Stacked into two packs, each 25.4 mm long, these sheets form the core of a servo rotor at 5,000 rpm and 7.91 N m; 1,176,000 are needed a year. About the shaft's axis, the seat is 20.025 mm in diameter with a 4 mm wide key whose top stands 11.5 mm out, and each pack carries eight arc magnets with an inner radius of 15.5 mm, each spanning 38°. The two packs share the key, yet their magnets must stand 7.5° apart to cancel cogging, and each pack has to hold together before it is pressed on. A pack is 49 of these sheets and, where it meets the other pack, one end sheet without pegs, whose four 2 mm through holes take the pegs of the last sheet.

The field in the rotor iron is nearly steady, so 0.5 mm M400-50A is enough; it halves the number of sheets that 0.25 mm would need. A progressive die stamps it.

One shape gives both packs: the magnet seats lie 3.75° off the key notch, and turning one pack over makes the difference 7.5°.

- **Outside:** 31 mm, with eight spurs 1.7 mm wide and 0.9 mm high. They fill the gaps between magnets with about 0.1 mm to spare a side, so the magnets find their places.
- **Bore:** 20 mm, which presses onto the seat. The notch, 4.06 mm wide, clears the key's top.
- **Pegs:** four, 2 mm across, are half-sheared 0.25 mm out of the sheet and lock into the pits of the next one. They stand symmetrically about the notch, at 12.8 mm radius, midway through the iron.

The model, in build123d:

```python
"""Rotor lamination."""

import math
from build123d import *

POLES, SKEW = 8, 7.5
ROTOR_LAM_T = 0.5
LOCK_PEG_D, LOCK_PEG_H, LOCK_PEG_R = 2, 0.25, 12.8  # four half-sheared pegs lock each lamination into the next
CORE_BORE = 20
CORE_D = 31
SPUR_W, SPUR_H = 1.7, 0.9  # between the magnet seats
KEY = 4
KEY_NOTCH = 1.8
KEY_PLAY = 0.06
BOTTOM = (Align.CENTER, Align.CENTER, Align.MIN)


def polar(radius, angle):
    return radius * math.cos(math.radians(angle)), radius * math.sin(math.radians(angle))


def rotor_rim():
    """The rotor lamination's outside. The poles lie half the skew off the key, so that a unit turned over is skewed against the other."""
    with BuildSketch() as rim:
        Circle(CORE_D / 2)
        with PolarLocations(CORE_D / 2, POLES, SKEW / 2 + 180 / POLES):
            RectangleRounded(2 * SPUR_H, SPUR_W, 0.3)
    return rim.sketch


LOCK_PEG_PLACES = [polar(LOCK_PEG_R, 45 + 90 * k) for k in range(4)]


def rotor_flat():
    with BuildSketch() as flat:
        add(rotor_rim())
        Circle(CORE_BORE / 2, mode=Mode.SUBTRACT)
        with Locations((CORE_BORE / 2, 0)):
            RectangleRounded(2 * KEY_NOTCH, KEY + KEY_PLAY, 0.25, mode=Mode.SUBTRACT)
    return flat.sketch


with BuildPart() as lamination:
    extrude(rotor_flat(), ROTOR_LAM_T, dir=(0, 0, 1))
    with Locations(*LOCK_PEG_PLACES):
        Cylinder(LOCK_PEG_D / 2, ROTOR_LAM_T + LOCK_PEG_H, align=BOTTOM)
        Cylinder(LOCK_PEG_D / 2, LOCK_PEG_H, align=BOTTOM, mode=Mode.SUBTRACT)

result = lamination.part
```
